If its drive overruns, the middle stage of a vehicle's transfer slide must be caught at one end of its stroke. This part hangs from the top plate and meets a dog on the stage's rack.

Datum: the plate's underside and the vehicle's middle; the stage moves along y.
- Dog: a screw head, 10 mm in diameter, at x 152 to 158, 61 mm below the plate. It must stop with its middle at y -115, coming from +y.
- A polyurethane buffer, 10 × 10 × 3, is glued to the part and takes the contact.
- The drive can push with 450 N, and with 900 N for a moment.
- The rack's side passes at x 152, and a belt runs from x 173.5 outward. A bearing block ends at y -143.
- The plate is 12 mm thick, with holes for M5 × 16 cap screws at x 162, y -131 and -115, counterbored 5.5 mm deep from above.
- Needed: 300 a year.

The dog's edge stops at y -120. With 3 mm of buffer, the stop's face therefore lies at y -123.

Its leg is 16 × 15 mm and reaches 68 mm down, past the dog. At its root, 25 mm below the plate, the momentary push bends it with 900 × 36 = 32 N m. Over 16 × 15² / 6 = 600 mm³ that is 54 MPa, well within 6061-T6; an impact is to be tested. A 6 mm radius eases that corner.

The head is 30 mm long, twice the leg, and the extra half lies toward the dog. The push tips the stop about the head's far edge, and the front screw then holds with a lever of 23 mm. 

At 16 mm wide, the stop clears the rack by 2 mm and the belt by 3.5 mm. It is milled from both sides and anodised, with two blind M5 threads in the head.

CAD program (CadQuery, mm):

```python
"""Slide stop. Its origin lies on the plate's underside, at the vehicle's x 162, y -123. It is fitted turned half round z: its -y side faces the dog."""

import cadquery as cq

ROOF_T = 12
MODULE = 2
PINION_TEETH = 18
PINION_Z = -32
PINION_R = MODULE * PINION_TEETH / 2
RACK = 20
RACK_Z = PINION_Z - PINION_R + MODULE - RACK  # its underside
PITCH = 0.8

size, length, sink = 5, 16, 5.5
SLIDE_STOP_SCREWS = [(0, -8), (0, 8)]

# Threads at the major diameter; a blind one runs 2 pitches past the screw, and its drill some spare pitches more.
spare = 3
thread_depth = length + 2 * PITCH - (ROOF_T - sink)
drill_depth = thread_depth + spare * PITCH
drill = 4.2

result = (
    cq.Workplane("YZ")
    .polyline([(-15, 0), (15, 0), (15, RACK_Z), (0, RACK_Z), (0, -25), (-15, -25)])
    .close()
    .extrude(8, both=True)
    .edges(cq.selectors.NearestToPointSelector((0, 0, -25)))
    .fillet(6)
    .copyWorkplane(cq.Workplane("XY"))
    .pushPoints(SLIDE_STOP_SCREWS)
    .hole(drill, drill_depth)
    .pushPoints(SLIDE_STOP_SCREWS)
    .hole(size, thread_depth)
)
```
